Front wall of a robot's chest frame; a like wall stands 36 mm behind. Places are x (its left) and height above the waist axis, in mm.
- Base, 92 mm wide, height 47 to 55: M3 at (±14, 51) and (±40, 51).
- Posts with 5 mm pilots: (±45, 146).
- Shoulder servos, M2.5: (44, 110), (24, 92), (-44, 110), (-24, 92). Neck servo: (16, 166.5), (34, 146.5).
- Press-in standoffs, 4.2 mm: computer (±29, 128.5), (±29, 105.5); sensor (28, 85), (8, 85).
- Leads cross near (-16, 158); the neck servo's plug sits near (21.5, 144).
- Room: a cage, 110 mm wide inside at the bottom, 128 at the top, up to height 175.
- Each shoulder: 3.4 N m about the sideways axis.
- Ten a year.

One flat plate can place three servos, two boards and the posts, so I laser it from 2 mm 5052, drill the six standoff holes to size, then anodise it black. No bend disturbs their positions.

A shoulder's torque reaches the two walls as opposite pushes along their planes: 3.4 / 0.036 = 94 N each. Sheet is stiff that way, and 2 mm is enough.

The outline widens from 92 mm at the base to 102 mm near the shoulders, rounds off above, and ends at height 173, inside the cage. The upper holes are 5.2 mm and locate on the posts' pilots; the lower ones are 3.4 mm.

A 30 x 16 mm window passes the leads and an 18 mm square one clears the neck's plug. Three more openings lie lower down. Pressing in a standoff swells the sheet, so no standoff's centre is closer than 6.6 mm to a window.

The part in FreeCAD (millimetres):

```python
"""Front plate, lying on its inner face: y is the height above the waist axis, and z points to the robot's front."""

import math
import FreeCAD as App
import Part
from FreeCAD import Vector


def paired(*points):
    """The points and their mirror images across x = 0."""
    return [(s * x, y) for x, y in points for s in (1, -1)]


CLEAR = {2: 2.4, 2.5: 2.9, 3: 3.4, 4: 4.5, 5: 5.5}  # ISO 273 medium
SHEET = 2
MEDIUM_LENGTH, MEDIUM_NOSE = 61, 14
SMALL_LENGTH, SMALL_THICK, SMALL_NOSE = 51, 36, 12
PROUD = 2
HEAD_ROOM = 3  # for screw heads, between the bracket on a shoulder servo's horn and the arm's first servo
POST_HOLE = 5.2
BASE_Z = MEDIUM_LENGTH - MEDIUM_NOSE
BASE_T = 8
BASE_HALF = 46
SHOULDER_X, SHOULDER_Z = 98, 126
SHOULDER_SERVO_X = SHOULDER_X - (SMALL_LENGTH - SMALL_NOSE) - HEAD_ROOM - SHEET - PROUD - SMALL_THICK / 2
NECK_SERVO_Z = SHOULDER_Z + SMALL_NOSE + 0.5 + SMALL_THICK / 2
PLATE_HALF = 51
PLATE_TOP = 173
BASE_SCREWS = paired((14, BASE_Z + BASE_T / 2))
LOWER_FIXINGS, UPPER_FIXINGS = paired((40, BASE_Z + BASE_T / 2)), paired((45, 146))
SERVO_SCREWS = [*paired((SHOULDER_SERVO_X + 10, SHOULDER_Z - 16), (SHOULDER_SERVO_X - 10, SHOULDER_Z - 34)), (16, NECK_SERVO_Z + 10), (34, NECK_SERVO_Z - 10)]
LEAD_WINDOW = (-16, 158, 30, 16)
NECK_PLUG_WINDOW = (21.5, 144, 18, 18)
STANDOFF_D = 4.2
COMPUTER_Z = 117
COMPUTER_HOLES = paired((29, 11.5), (29, -11.5))
SENSOR_AT = (18, 75)
SENSOR_HOLES = paired((10, 10))


def holes(z, points, d, depth=200):
    """Holes from level z down."""
    return [Part.makeCylinder(d / 2, depth, Vector(x, y, z - depth)) for x, y in points]


def band(*circles):
    """The outline of a band laid anticlockwise round circles (x, y, radius); radius 0 is a corner."""
    touches = []
    for (x0, y0, r0), (x1, y1, r1) in zip(circles, circles[1:] + circles[:1]):
        a = math.atan2(y1 - y0, x1 - x0) - math.acos((r0 - r1) / math.hypot(x1 - x0, y1 - y0))
        touches.append((a, Vector(x0 + r0 * math.cos(a), y0 + r0 * math.sin(a), 0), Vector(x1 + r1 * math.cos(a), y1 + r1 * math.sin(a), 0)))
    edges = []
    for (x, y, r), (a0, _, arrive), (a1, leave, end) in zip(circles, touches[-1:] + touches[:-1], touches):
        if r:
            mid = a0 + (a1 - a0) % math.tau / 2
            edges.append(Part.Arc(arrive, Vector(x + r * math.cos(mid), y + r * math.sin(mid), 0), leave).toShape())
        edges.append(Part.LineSegment(leave, end).toShape())
    return Part.Face(Part.Wire(edges))


def rounded_rectangle(x, y, w, h, r):
    """A rectangle centred on (x, y), with corners of radius r."""
    dx, dy = w / 2 - r, h / 2 - r
    return band((x - dx, y - dy, r), (x + dx, y - dy, r), (x + dx, y + dy, r), (x - dx, y + dy, r))


FRONT_STANDOFFS = [(x, COMPUTER_Z + z) for x, z in COMPUTER_HOLES] + [(SENSOR_AT[0] + x, SENSOR_AT[1] + z) for x, z in SENSOR_HOLES]
standoffs = FRONT_STANDOFFS
windows = [(-19, 73, 30, 24), (0, 113, 26, 38), (20, 66, 22, 12), LEAD_WINDOW, NECK_PLUG_WINDOW]

right = [(BASE_HALF - 3, BASE_Z + 3, 3), (PLATE_HALF - 10, SHOULDER_Z - 26, 10), (PLATE_HALF - 18, PLATE_TOP - 18, 18)]
plate = band(*right, *[(-x, y, r) for x, y, r in right[::-1]]).extrude(Vector(0, 0, SHEET))
plate = plate.cut(holes(SHEET, BASE_SCREWS + LOWER_FIXINGS, CLEAR[3]))
plate = plate.cut(holes(SHEET, UPPER_FIXINGS, POST_HOLE))
plate = plate.cut(holes(SHEET, SERVO_SCREWS, CLEAR[2.5]))
plate = plate.cut(holes(SHEET, standoffs, STANDOFF_D))
plate = plate.cut([rounded_rectangle(x, y, w, h, 3).extrude(Vector(0, 0, SHEET)) for x, y, w, h in windows])

result = plate
Part.show(result)
```
